We need 200,000 a year of the outer, visible half of a toy robot dog's hind left leg. Taking the leg's axle as datum, x up, y to the rear and z outward from the leg's inner face, it meets the inner half at z 4 − 0.05x, where that half has a lip 1.3 mm high set 1.08 mm in from the outside, and 2.3 mm tapping screws that come through at x −14, y −1 and at x −46, y 6 and reach 6.2 mm past the joint. The driving hub lies in the inner half with its end face at z 5.75 and must not leave its socket; the paw's 15 × 13 mm neck, with a 19 × 17 mm flange above, is centred at x −56.3, y 0.2, z 7.2 and tilted 13°, toes up, and the sole, 74 mm below the axle, may be tugged sideways with 70 N.

Nothing may show on this face, so it has no screw holes: three 4.4 mm bosses inside take the screws from the inner half. It is an ABS moulding with 2 mm walls, parted on the slanted seam.

A tube of 12 mm, with a 1.2 mm wall, runs from the shell to the hub's end face and keeps the hub in its socket. It saves a screw on the axle.

The tube also works when the paw is tugged. The 5.2 N m then presses with some 430 N on half its rim, about 20 mm², or 21 MPa. ABS yields near 40. That force comes back through the upper screws, as the shell pivots on its lower end, 56 mm below the axle. A single one at x −14, y −1 is only 42 mm above that end, and would have to hold 430 × 56 / 42, or some 570 N. At the screw's tip its boss would have 13.7 mm², which makes 42 MPa: it would yield. So two such screws and bosses replace it beside the axle, at x 0, y ±13. Their pilots are only 7 mm deep: the shell is shallower there, and 10 mm would come out through the visible face. Each holds some 215 N, or 16 MPa, and they are the first thing to try in a pull test. The inner half's designer is asked for two screw wells at x 0, y ±13 in place of the one at x −14, y −1; without them the halves can't be screwed together at the top. The leg takes three screws instead of two.

A rebate 1.5 mm deep takes the lip with 0.2 mm to spare, so the seam closes on its outer edge. The lower end has half of the ankle's opening, tilted 13° with the paw.

The part in CadQuery (millimetres):

```python
"""Hind left outer leg. It is drawn as a right one, z outward, and mirrored at the end: in the result, outward is -z."""

import math
import cadquery as cq

WALL = 2.0
DRAFT, CORE_DRAFT = 0.7, 0.55  # on walls; on bosses and in bores
GAP = 0.1
LIP_HEIGHT = 1.3
REBATE_INSET = 0.93
ROOT_INSET = 1.5  # bosses and ribs end inside the wall
BOSS_D = 4.4
PILOT_D = 1.8
RIB = 1.2
LEG_SEAM = 4
LEG_SEAM_SLOPE = -0.05
LEG = ((-57.5, -12, 17, -6, 20, 2.6, 2.6, -3.4, 0), (-56, -13.5, 18.5, -7, 21.5, 2.6, 2.6, -3.7, 0), (-53, -13, 18.5, -7, 21.5, 2.6, 2.6, -3, 0),
       (-47, -11, 18.5, -6.5, 21, 2.6, 2.6, 0.5, 1.5), (-42, -10, 16.5, -5.5, 20, 2.6, 2.6, 3.5, 4.5), (-40.5, -10.5, 15.5, -1.5, 16, 3, 2.4, 3.5, 4.5),
       (-37.5, -12.5, 13.5, -0.5, 15.5, 3.3, 2.4, 3.5, 4), (-27.5, -17.5, 11.5, 0, 16, 3.5, 2.3, 1.5, 1), (-14, -19, 17.5, 0, 17, 4, 2.3, 0, 0),
       (0, -19.5, 21, 0, 18, 4, 2.2, 0, 0), (13, -14.5, 15.5, 0, 15, 4, 2.2, 0, 0), (18.5, -5, 6.5, 0, 8.5, 4, 2.2, 0, 0))
ANKLE, TOE_RISE = (-56.3, 0.2, 7.2), 13  # place, and the toes' rise
LEG_SCREWS = ((0, -13), (0, 13), (-46, 6))  # x, y; the upper ones first, beside the axle
LEG_PILOTS = (7, 7, 11.8)  # cored to the wall, which is nearer beside the axle
HUB_D = 12
HUB_FLANGE = 3.7
PAW_NECK = (15, 13)
SLOPE = math.tan(math.radians(DRAFT))


def spline_row(rows, t):
    """The row at t on the smooth curve (a cubic B-spline) that has these rows as its cage."""
    knots, k = [0, 0, 0, *range(len(rows) - 2), *[len(rows) - 3] * 3], min(int(t), len(rows) - 4)
    near = list(rows[k:k + 4])
    for level in (1, 2, 3):
        for j in range(3, level - 1, -1):
            share = (t - knots[j + k]) / (knots[j + k + 4 - level] - knots[j + k])
            near[j] = [a + share * (b - a) for a, b in zip(near[j - 1], near[j])]
    return near[3]


def evenly(rows, strides, count):
    """So many rows at even steps along the given ones."""
    total, i, passed, picked = sum(strides), 0, 0.0, []
    for k in range(count):
        s = total * k / count
        while passed + strides[i] <= s:
            passed += strides[i]
            i += 1
        share = (s - passed) / strides[i]
        picked.append([a + (b - a) * share for a, b in zip(rows[i], rows[i + 1])])
    return picked


def loop(points):
    edge = cq.Edge.makeSpline([cq.Vector(*p) for p in points], periodic=True, parameters=list(range(len(points) + 1)))
    return cq.Wire.assembleEdges([edge])


def section(count, x, y0, y1, z0, mid, z1, low, high, lean, arch):
    """A rounded outline across X, widest at mid; low and high say how full it is (2: an ellipse)."""
    fine = []
    for degree in range(361):
        across, up = math.sin(math.radians(degree)), -math.cos(math.radians(degree))
        power, depth = (high, z1 - mid) if up > 0 else (low, mid - z0)
        r = (abs(across) ** power + abs(up) ** power) ** (-1 / power)
        fine.append((x + lean * r * across + arch * (r * up) ** 2, (y0 + y1) / 2 + (y1 - y0) / 2 * r * across, mid + depth * r * up))
    return loop(evenly(fine, [math.dist(a, b) for a, b in zip(fine, fine[1:])], count))


def body(rows, inset, count):
    """A smooth solid along X, domed at its far end, in a cage of rows (x, y0, y1, z0, mid, z1, low, high, ...); inset shrinks it by a wall."""
    last, cage = len(rows) - 1, []
    for k, row in enumerate(rows):
        before, after, row = rows[max(k - 1, 0)], rows[min(k + 1, last)], list(row)
        tip = 1 if k == last else 0
        for i, way in ((1, 1), (2, -1), (3, 1), (5, -1)):
            slope = abs(after[i] - before[i]) / (after[0] - before[0])
            row[i] += way * inset * (math.hypot(1, slope) - slope * tip)
        row[0] -= tip * inset
        cage.append(row)
    r = cage[-1]
    cage.append([r[0], *[(r[1] + r[2]) / 2] * 2, *[r[4]] * 3, *r[6:]])
    end = len(cage) - 3 - 0.02
    fine = [spline_row(cage, end * k / 1000) for k in range(1001)]
    strides = [math.hypot(b[0] - a[0], max(abs(b[i] - a[i]) for i in (1, 2, 3, 5))) for a, b in zip(fine, fine[1:])]
    steps = 4 * len(cage)
    solid = cq.Solid.makeLoft([section(count, *row) for row in [*evenly(fine, strides, steps), fine[-1]]])
    return cq.Workplane(obj=solid)


def pin(at, d, length, draft):
    """A round feature along Z, d across at its start, that widens by the draft on its way."""
    top = d / 2 + length * math.tan(math.radians(draft))
    return cq.Workplane(obj=cq.Solid.makeCone(d / 2, top, length, cq.Vector(*at), cq.Vector(0, 0, 1)))


def pilot(at, depth, d=PILOT_D + 0.06):
    """A cored hole that is PILOT_D across a little way in, with a chamfer at its mouth."""
    x, y, z = at
    return pin(at, d, depth, -CORE_DRAFT).union(pin((x, y, z - 0.01), d + 2 * 0.2, 0.3, -45))


LEG_PARTING = cq.Plane(origin=(0, 0, LEG_SEAM), xDir=(1, 0, LEG_SEAM_SLOPE), normal=(-LEG_SEAM_SLOPE, 0, 1))
HUB_TOP = WALL + 0.05 + HUB_FLANGE


def at_ankle(feature):
    """Where the paw sits in its leg."""
    return feature.rotate((0, 0, 0), (0, 0, 1), TOE_RISE).translate(ANKLE)


def leg(inset, reach=45):
    rows = [(x, y0, y1, z0, LEG_SEAM + LEG_SEAM_SLOPE * x, z1, *rest) for x, y0, y1, z0, z1, *rest in LEG]
    # The end face falls by the draft to both sides of the parting
    beyond = (
        cq.Workplane("ZX")
        .polyline([(-reach, inset + reach * SLOPE), (0, inset), (reach, inset + reach * SLOPE), (reach, inset - 20), (-reach, inset - 20)])
        .close()
        .extrude(reach, both=True)
    )
    return body(rows, inset, 44).cut(at_ankle(beyond))


def leg_lip(inset, height):
    x0, x1 = ANKLE[0] + 7 - height, 30
    band = (
        cq.Workplane(LEG_PARTING)
        .workplane(offset=-0.4)
        .moveTo((x0 + x1) / 2, 0)
        .rect(x1 - x0, 400)
        .extrude(height + 0.4)
    )
    return leg(inset).intersect(band)


leg_joints = [(x, y, LEG_SEAM + LEG_SEAM_SLOPE * x) for x, y in LEG_SCREWS]

shell = (
    leg(0)
    .intersect(cq.Workplane(LEG_PARTING).rect(400, 400).extrude(30))
    .cut(leg(WALL))
    .cut(leg_lip(REBATE_INSET, LIP_HEIGHT + 0.2))
)

# The tube that keeps the hub in its socket, and the screws' bosses
features = pin((0, 0, HUB_TOP), HUB_D, 16, 1).cut(pin((0, 0, HUB_TOP), HUB_D - 2 * RIB, 16, -1))
for at in leg_joints:
    features = features.union(pin(at, BOSS_D, 18, CORE_DRAFT))
shell = shell.union(features.intersect(leg(ROOT_INSET)))

ankle_hole = (
    cq.Workplane("YZ", origin=(-2, 0, 0))
    .rect(PAW_NECK[0] + 2 * GAP, PAW_NECK[1] + 2 * GAP)
    .extrude(WALL + 2.6)
    .edges("|X")
    .fillet(2)
)
shell = shell.cut(at_ankle(ankle_hole))
for at, depth in zip(leg_joints, LEG_PILOTS):
    shell = shell.cut(pilot(at, depth))

result = shell.mirror("XY")
```
